This housing joins a robot's upper arm to its forearm and holds both drives. Datum: where the axes cross; x along the forearm, y towards the upper arm, z up.

- **Face y 140:** reducer, bore 44; seven M12 on Ø148 at 0, ±40, ±80, ±120° from +x, 6 mm dowels at ±100°. Motor at x -75: 100 square, 190 long, pilot 95, M8 on Ø115.
- **Face x 165:** reducer, bore 44; seven M8 on Ø110, same angles from +y, 6 mm dowels at ±100°. Motor at y -55: 60 square, 120 long, pilot 50, M4 on Ø70.
- **Stop:** a tooth 10 mm wide sweeps 300° at radius 103, 9.5 mm deep in the first face. It strikes a pad, 25 × 78 × 18 mm with its plates, 96 mm out, 60° above forward.
- **Top, z 125:** guide rings for the hoses and the laser's fibre, on an M8 stud at x 35, y 26.

Peaks: 800 and 150 N m. A cable bundle passes both bores. Motors and bolts must be reached from inside. The elbow's weight loads the shoulder. 300 a year.

Weight here loads the shoulder, so the housing is aluminium A356. Its rounded shape, with thick walls at the two faces and one side open for the core, suits sand casting.

The general wall is 8 mm. The face to the upper arm is 24 mm thick and the one to the forearm 14 mm, in step with their torques. At 800 N m each M12 passes 800 / (7 × 0.074) = 1.5 kN, which friction holds.

The reducers' bolts go in from inside. The casting is therefore cut open on a slanting plane, 28 mm from the crossing of the axes and facing away from both reducers. A cover closes it on four M6 screws. Motor and bolt seats are cast as pads inside, then machined flat, so the heads and motors sit square.

An 11 mm groove clears the stop's tooth. The pad's pocket is 20 mm deep, so the wall thickens there to 30 mm, which leaves 10 mm behind it. The drive's peak alone presses on the pad with 800 / 0.096 = 8.3 kN. One pad serves both ends of the travel.

The model, in build123d:

```python
"""Elbow."""

import math
from collections import namedtuple
from functools import cache
from build123d import *

Cut = namedtuple("Cut", "kind at out d depth core lead fine run", defaults=[0, 0, 0, None])  # fine: the pitch of a fine thread; run: from a slot's middle to the centre of one end
Tie = namedtuple("Tie", "at way side")  # a tongue on a cast bar: its root, the way that it and the harness run, the side on which that lies
Gear = namedtuple("Gear", "module teeth shift play", defaults=[0, 0.03])  # play: mm off each tooth
Motor = namedtuple("Motor", "square length flange pilot circle screw shaft reach")
Reducer = namedtuple("Reducer", "flange circle screw body carrier length hollow offset bolts bolt motor")
Stop = namedtuple("Stop", "reducer swing r tooth pad room beyond")  # a dog's angle; its tooth's radius; tooth and pad, wide and long; the room the pad bulges into; its angle past the range
PITCH = {3: 0.5, 4: 0.7, 5: 0.8, 6: 1, 8: 1.25, 10: 1.5, 12: 1.75, 16: 2, 20: 1.5, 25: 1.5, 32: 1, 36: 1.5}
CLEAR = {3: 3.4, 4: 4.5, 5: 5.5, 6: 6.6, 8: 9, 10: 11, 12: 13.5, 16: 18, 20: 22}
CENTRE = [(0, 0)]
FACED, SEAT_ROOM = ("back face", "spot face"), 6  # the room that is kept free over a faced seat


def polar(r, angle, about=(0, 0)):
    return about[0] + r * math.cos(math.radians(angle)), about[1] + r * math.sin(math.radians(angle))


def circle_of(d, count, first=0, about=(0, 0)):
    return [polar(d / 2, first + 360 * k / count, about) for k in range(count)]


def corners(a, b, about=(0, 0)):
    return [(about[0] + i * a, about[1] + j * b) for i, j in ((1, 1), (-1, 1), (-1, -1), (1, -1))]


def normal(way):
    if isinstance(way, Plane):
        return way.z_dir
    return Vector(*(float(way[0] + "1") * (k == way[1]) for k in "XYZ"))


def spot(way, level, p=(0, 0)):
    """A point on the face that looks along way ("+Y", or a Plane); p holds its other two coordinates."""
    if isinstance(way, Plane):
        return way.from_local_coords((*p, level))
    return Vector({"X": (level, *p), "Y": (p[0], level, p[1]), "Z": (*p, level)}[way[-1]])


def on(way, level=0, p=(0, 0)):
    across = way.x_dir if isinstance(way, Plane) else (0, 1, 0) if way[1] == "X" else (1, 0, 0)
    return Location(Plane(spot(way, level, p), across, normal(way)))


def cuts_of(kind):
    return lambda way, level, points, d, depth, core=0: [Cut(kind, spot(way, level, p), normal(way), d, depth, core) for p in points]


drilled, tapped, threaded, reamed, sunk, countersunk, seat, bored, spigot = map(cuts_of, ("drill", "tap", "tap through", "ream", "sink", "countersink", "seat", "bore", "spigot"))


def dowelled(way, level, pair, d, depth, travel=0.5):
    """A reamed hole for the first of two dowels, and for the second a slot that points at it, so their distance is free."""
    hole, other = reamed(way, level, pair, d, depth)
    return [hole, other._replace(kind="slot", run=(hole.at - other.at).normalized() * travel)]


def pitch_of(cut):
    return cut.fine or PITCH[cut.d]


def zero_mark(way, level, p):
    """Two of these line up at an axis's zero, where its turn counter is set"""
    return reamed(way, level, [p], 3, 2)


def faced(kind, way, level, points, wide, corner=0):
    """Flat seats on an inner cast face, round or square with round corners: cast as pads, and machined back to the face."""
    return [Cut(kind, spot(way, level, p) + normal(way) * SEAT_ROOM, normal(way), wide, SEAT_ROOM, corner) for p in points]


def apart(a, b):
    return a.module * (a.teeth + b.teeth) / 2


Y_RANGE = ((-160, 160), (-137.5, 137.5), (-240, 60), (-270, 270), (-105, 120), (-270, 270))  # axis 3: 150 each way from the stretched arm
Y_HEIGHT = 550
Y_OFFSET = 150
MAIN_MOTOR = Motor(110, 190, 12, 95, 130, 8, 19, 44)
LARGE_MOTOR = Motor(100, 190, 12, 95, 115, 8, 19, 45)
SMALL_MOTOR = Motor(60, 120, 8, 50, 70, 4, 11, 26)
LARGE_REDUCER = Reducer(270, 248, 10, 226, 196, 76, 56, 80, 160, 12, LARGE_MOTOR)
ELBOW_REDUCER = Reducer(226, 210, 8, 194, 178, 64, 44, 75, 148, 12, LARGE_MOTOR)
SMALL_REDUCER = Reducer(186, 170, 8, 154, 138, 52, 44, 55, 110, 8, SMALL_MOTOR)
TIE_BAR_D, TONGUE_D, TONGUE_LONG = 13, 9, 22


def motor_holes(motor, about=(0, 0)):
    return circle_of(motor.circle, 4, 45, about)


MAIN_PINION, LAY_GEAR = Gear(1, 11, 0.4, 0.01), Gear(1, 140, -0.4, 0.01)  # this line and the next three describe another gearbox; this part uses none of their values
LAY_PINION, MAIN_GEAR = Gear(2.5, 12, 0.4, 0.005), Gear(2.5, 120, -0.4, 0.005)
LAY_AT = apart(MAIN_GEAR, LAY_PINION)
MOTOR_AT, MOTOR_SEAT = LAY_AT + apart(LAY_GEAR, MAIN_PINION), MAIN_MOTOR.pilot + 0.6
JOINT_WALL, ROLL_WALL = 24, 14
MOTOR_SEAT = {LARGE_MOTOR: (114, 31.5), SMALL_MOTOR: (72, 22.5)}  # width and corner; faced through the pilot, and square to it
SCREW_SEAT = {8: 18, 12: 26}  # spot faces under the carrier's screws
LARGE_STOP, ELBOW_STOP = Stop(LARGE_REDUCER, 0, 124, (14, 18), (40, 48), 54, 20), Stop(ELBOW_REDUCER, 30, 103, (10, 24), (25, 62), 34, 30)
STOP_GROOVE, STOP_POCKET, PAD_HIGH, PAD_PLATE = 11, 20, 18, 8


def carrier_bolts(reducer, swing=0, about=(0, 0)):
    return [polar(reducer.bolts / 2, swing + a, about) for a in range(60, 301, 40)]


def carrier_dowels(reducer, swing=0, about=(0, 0)):
    return [polar(reducer.bolts / 2, swing + a, about) for a in (80, 280)]


def pad_places(stop, low, high):
    """Where the ends of a range come close enough, one pad serves both."""
    angles = {(stop.swing + a) % 360 for a in (low - stop.beyond, high + stop.beyond)}
    chord = round(math.sqrt(stop.r**2 - (stop.pad[1] / 2 + PAD_PLATE) ** 2))
    return [Rot(0, 0, a) * Pos(chord + 1, 0) for a in sorted(angles)]


def carrier_face(reducer, way, level, about, swing, wall):
    """The wall that a reducer's carrier and its motor are bolted to."""
    motor, at, bolts, back = reducer.motor, polar(reducer.offset, swing, about), carrier_bolts(reducer, swing, about), "-" + way[1]
    return [*dowelled(way, level, carrier_dowels(reducer, swing, about), 6.02, 9), *seat(way, level, [at], motor.pilot, wall + SEAT_ROOM),
            *drilled(way, level, bolts, CLEAR[reducer.bolt], wall), *threaded(way, level, motor_holes(motor, at), motor.screw, wall),
            *faced("back face", back, level - wall, [at], *MOTOR_SEAT[motor]), *faced("spot face", back, level - wall, bolts, SCREW_SEAT[reducer.bolt])]


COLUMN_TOP = 335
JOINT_FACE, SHELL_WALL = 140, 9
SHOULDER_AT = (Y_OFFSET, Y_HEIGHT)
Y_STOPS = [(LARGE_STOP, on("+Z", COLUMN_TOP), *Y_RANGE[0]), (LARGE_STOP, on("+Y", JOINT_FACE, SHOULDER_AT), *Y_RANGE[1]), (ELBOW_STOP, on("+Y", JOINT_FACE), -Y_RANGE[2][1], -Y_RANGE[2][0])]
SEAM_SCREW_SEAT = 14
ROLL_FACE = 165
Y_ELBOW_ROWS = [(-156, 45, 3), (-150, 78, 3), (-134, 102, 3), (-100, 119, 3), (-40, 127, 3), (40, 127, 2.7), (110, 122, 2.2), (ROLL_FACE, 119, 2)]  # x, half width, fullness
Y_ELBOW_LOBES = [(0, 0, 123), (-62, 0, 86)]
ELBOW_SEAM = Plane(Rot(0, 0, 230) * on("+X", 28))
ELBOW_SCREWS = corners(55, 108)
Y_ELBOW_BAR, Y_ELBOW_TOP = (35, 26), 125
Y_ELBOW_TIE = Tie((*Y_ELBOW_BAR, 0), (1, 0, 0), (0, -1, 0))
Y_AXIS_TIE = Tie((-12, -9, 0), (0, 1, 0), (1, 0, 0))
Y_ELBOW_CUTS = [*carrier_face(ELBOW_REDUCER, "+Y", JOINT_FACE, (0, 0), 180, JOINT_WALL), *carrier_face(SMALL_REDUCER, "+X", ROLL_FACE, (0, 0), 180, ROLL_WALL), *tapped(ELBOW_SEAM, 0, ELBOW_SCREWS, 6, 14),
                *sunk("+Z", Y_ELBOW_TOP + 3, [Y_ELBOW_BAR], 16, 3), *tapped("+Z", Y_ELBOW_TOP, [Y_ELBOW_BAR], 8, 10), *zero_mark("+X", Y_ELBOW_LOBES[0][2], (JOINT_FACE - 6, 0)), *zero_mark("+Z", 119.5, (ROLL_FACE - 7, 0))]


def outline(points, r=0):
    face = Face(Wire.make_polygon([Vector(p) for p in points]))
    face = face if face.normal_at().Z > 0 else Face(Wire.make_polygon([Vector(p) for p in points[::-1]]))
    return face.fillet_2d(r, face.vertices()) if r else face


def oblong(wide, high, r=0, about=(0, 0)):
    return outline(corners(wide / 2, high / 2, about), r)


def disc(d, about=(0, 0)):
    return Face(Wire.make_circle(d / 2, Plane((*about, 0))))


def belt_round(lobes, less=0):
    """The outline drawn taut round circles (a, b, radius), which are listed anticlockwise."""
    lobes = [(a, b, r - less) for a, b, r in lobes]
    pairs = list(zip(lobes, lobes[1:] + lobes[:1]))
    leave = [math.degrees(math.atan2(q[1] - p[1], q[0] - p[0]) - math.acos((p[2] - q[2]) / math.dist(p[:2], q[:2]))) for p, q in pairs]
    edges = []
    for k, (p, q) in enumerate(pairs):
        wrap = (leave[k] - leave[k - 1]) % 360
        edges.append(Edge.make_three_point_arc(*(polar(p[2], leave[k - 1] + wrap * t, p) for t in (0, 0.5, 1))))
        edges.append(Edge.make_line(polar(p[2], leave[k], p), polar(q[2], leave[k], q)))
    return Face(Wire(edges))


def slot(wide, travel, about=(0, 0), swing=0):
    """The room of a round pin that moves by travel each way."""
    return belt_round([(*polar(s * travel, swing, about), wide / 2) for s in (1, -1)])


def curved_slot(wide, r, start, end):
    sides = [Edge.make_three_point_arc(*(polar(r + s * wide / 2, a) for a in (start, (start + end) / 2, end))) for s in (1, -1)]
    ends = [Edge.make_three_point_arc(*(polar(wide / 2, a + s * t, polar(r, a)) for t in (0, 90, 180))) for a, s in ((start, -1), (end, 1))]
    return Face(Wire(sides + ends))


def full_round(half, fullness):
    """A section between a circle (fullness 2) and a square."""
    reach = lambda a: half / (abs(math.cos(math.radians(a))) ** fullness + abs(math.sin(math.radians(a))) ** fullness) ** (1 / fullness)
    return Face(Wire([Edge.make_spline([Vector(polar(reach(a), a)) for a in range(0, 360, 15)], periodic=True, parameters=list(range(25)))]))


def even(rows, count=18):
    """Rows at even steps, on curves that pass through the given ones without overshooting them."""
    steps = [math.dist(a, b) for a, b in zip(rows, rows[1:])]
    rates = [[(v - u) / h for u, v in zip(a, b)] for a, b, h in zip(rows, rows[1:], steps)]
    slopes = [rates[0], *([2 * p * q / (p + q) if p * q > 0 else 0 for p, q in zip(a, b)] for a, b in zip(rates, rates[1:])), rates[-1]]
    out = []
    for i in range(count):
        s, k = i * sum(steps) / (count - 1), 0
        while k < len(steps) - 1 and s > steps[k]:
            s, k = s - steps[k], k + 1
        t, h = s / steps[k], steps[k]
        out.append([(1 + 2 * t) * (1 - t) ** 2 * a + t * (1 - t) ** 2 * h * p + t * t * (3 - 2 * t) * b + t * t * (t - 1) * h * q for a, b, p, q in zip(rows[k], rows[k + 1], slopes[k], slopes[k + 1])])
    return out


def lay(axis, level, sketch):
    plane = axis.offset(level) if isinstance(axis, Plane) else {"X": Plane.YZ.offset(level), "Y": Plane.XZ.offset(-level), "Z": Plane.XY.offset(level)}[axis]
    return plane * sketch


def slab(axis, start, end, sketch, mode=Mode.ADD):
    """Extrudes one sketch or several along an axis, from one level to another."""
    along = spot(axis, end) - spot(axis, start)
    extrude([lay(axis, start, s) for s in (sketch if isinstance(sketch, list) else [sketch])], along.length, along.normalized(), mode=mode)


def boss(axis, start, end, d, points=CENTRE, mode=Mode.ADD):
    slab(axis, start, end, [disc(d, p) for p in points], mode)


def tie_bar(axis, start, end, *ties, mode=Mode.ADD):
    for tie in ties:
        boss(axis, start, end, TIE_BAR_D, [[v for v, k in zip(tie.at, "XYZ") if k != axis]], mode)
        boss(Plane(tie.at, z_dir=tie.way), 0, TONGUE_LONG, TONGUE_D, mode=mode)


def blend(axis, sections, ruled=True, mode=Mode.ADD):
    loft([lay(axis, level, sketch) for level, sketch in sections], ruled=ruled, mode=mode)


def cutter(cut):
    """The room that one hole, seat or spigot takes, with its mouth at z = 0."""
    r, deep, over, point = cut.d / 2, -cut.depth, 0.01, 0.6
    if cut.kind == "slot":
        return Solid.extrude(slot(cut.d, cut.run.length), (0, 0, deep))
    if cut.kind in FACED:
        return Solid.extrude(oblong(cut.d, cut.d, cut.core) if cut.core else disc(cut.d), (0, 0, deep))
    if cut.kind == "tap":
        core, floor = round(cut.d - pitch_of(cut), 1) / 2, deep - 2 * pitch_of(cut)
        section = [(0, over), (r, over), (r, deep), (core, deep), (core, floor), (0, floor - point * core * (cut.d < 25))]
    elif cut.kind == "ream" and cut.d <= max(13, 2 * cut.depth):
        drill = r - 0.04
        section = [(0, over), (r, over), (r, deep), (drill, deep), (drill, deep - 0.95), (0, deep - 1 - point * (drill - 0.06))]
    elif cut.kind == "ream":
        section = [(0, over), (r, over), (r, deep), (r - 0.25, deep), (r - 0.25, deep - 1), (0, deep - 1)]
    elif cut.kind == "countersink":
        section = [(0, over), (cut.core / 2 + over, over), (r, r - cut.core / 2), (r, deep - over), (0, deep - over)]
    else:
        deep -= over * (cut.kind in ("drill", "tap through"))
        section = [(cut.core / 2, 0), *[(r + cut.lead, 0)] * bool(cut.lead), (r, -cut.lead), (r, deep), (cut.core / 2, deep)]
    return Solid.revolve(Plane.XZ * outline(section), 360, Axis.Z)


def bore(cuts):
    for kind in dict.fromkeys((c.kind, c.d) for c in cuts):
        add([Plane(c.at, x_dir=c.run, z_dir=c.out).location * cutter(c) for c in cuts if (c.kind, c.d) == kind], mode=Mode.SUBTRACT)


def screw_pockets(points, r):
    """Cast pockets round screw heads, open to the outside."""
    return [belt_round([(y, z, r), (1.5 * y, 1.5 * z, r + 1)]) for y, z in points]


def stop_groove(stop, face, low, high):
    """The dog's groove, and for each pad a pocket that grips its ends; the wall is thicker behind it."""
    wide, long = stop.pad
    for at in pad_places(stop, low, high):
        plane = Plane(face * at)
        slab(plane, -JOINT_WALL - 6, -STOP_POCKET, oblong(stop.room - 1, long + 2 * PAD_PLATE + 8, 14))
        slab(plane, -PAD_HIGH - 0.5, 0, oblong(wide - 0.4, long + 2 * PAD_PLATE), Mode.SUBTRACT)
        slab(plane, -STOP_POCKET, 0, oblong(stop.room, long - 8, 5), Mode.SUBTRACT)
    slab(Plane(face), -STOP_GROOVE, 0, curved_slot(stop.tooth[0] + 5, stop.r, stop.swing + low - stop.beyond / 2, stop.swing + high + stop.beyond / 2), Mode.SUBTRACT)


def parted(shell, seam, cuts, screws=()):
    """A shell's casting below the seam, or its cover, which stands on the seam and has pockets for its screws."""
    with BuildPart() as piece:
        if screws:
            add(seam.location.inverse() * shell)
            split(bisect_by=Plane.XY, keep=Keep.TOP)
            slab("Z", SEAM_SCREW_SEAT, 170, screw_pockets(screws, 6.5), Mode.SUBTRACT)
        else:
            add(shell)
            split(bisect_by=seam, keep=Keep.BOTTOM)
        bore(cuts)
    return piece.part


def elbow_barrel(wall):
    rows = [(x + wall * max(0, 1 - k / 4), half - wall * min(1, 0.3 + k / 4), n) for k, (x, half, n) in enumerate(Y_ELBOW_ROWS)]
    blend("X", [(x, full_round(half, n)) for x, half, n in even(rows, 14)], ruled=False)


@cache
def elbow_shell():
    with BuildPart() as shell:
        elbow_barrel(0)
        slab("Y", 0, JOINT_FACE, belt_round(Y_ELBOW_LOBES))
        with BuildPart(mode=Mode.SUBTRACT):
            elbow_barrel(SHELL_WALL - 1)
            slab("Y", 0, JOINT_FACE, belt_round(Y_ELBOW_LOBES, SHELL_WALL - 1))
            slab("Y", JOINT_FACE - JOINT_WALL, 200, oblong(500, 500), Mode.SUBTRACT)
            slab("X", ROLL_FACE - ROLL_WALL, 200, oblong(500, 500), Mode.SUBTRACT)
            for u, v in ELBOW_SCREWS:
                slab(ELBOW_SEAM, -24, 90, belt_round([(u, v, 11), (u * 1.3, v * 1.3, 14)]), Mode.SUBTRACT)
            tie_bar("Z", -130, 130, Y_ELBOW_TIE, Y_AXIS_TIE, mode=Mode.SUBTRACT)
        boss("Y", 100, JOINT_FACE, ELBOW_REDUCER.hollow, mode=Mode.SUBTRACT)
        boss("X", 140, ROLL_FACE, SMALL_REDUCER.hollow, mode=Mode.SUBTRACT)
        stop_groove(*Y_STOPS[2])
    return shell.part


cuts = Y_ELBOW_CUTS

result = parted(elbow_shell(), ELBOW_SEAM, cuts)
```
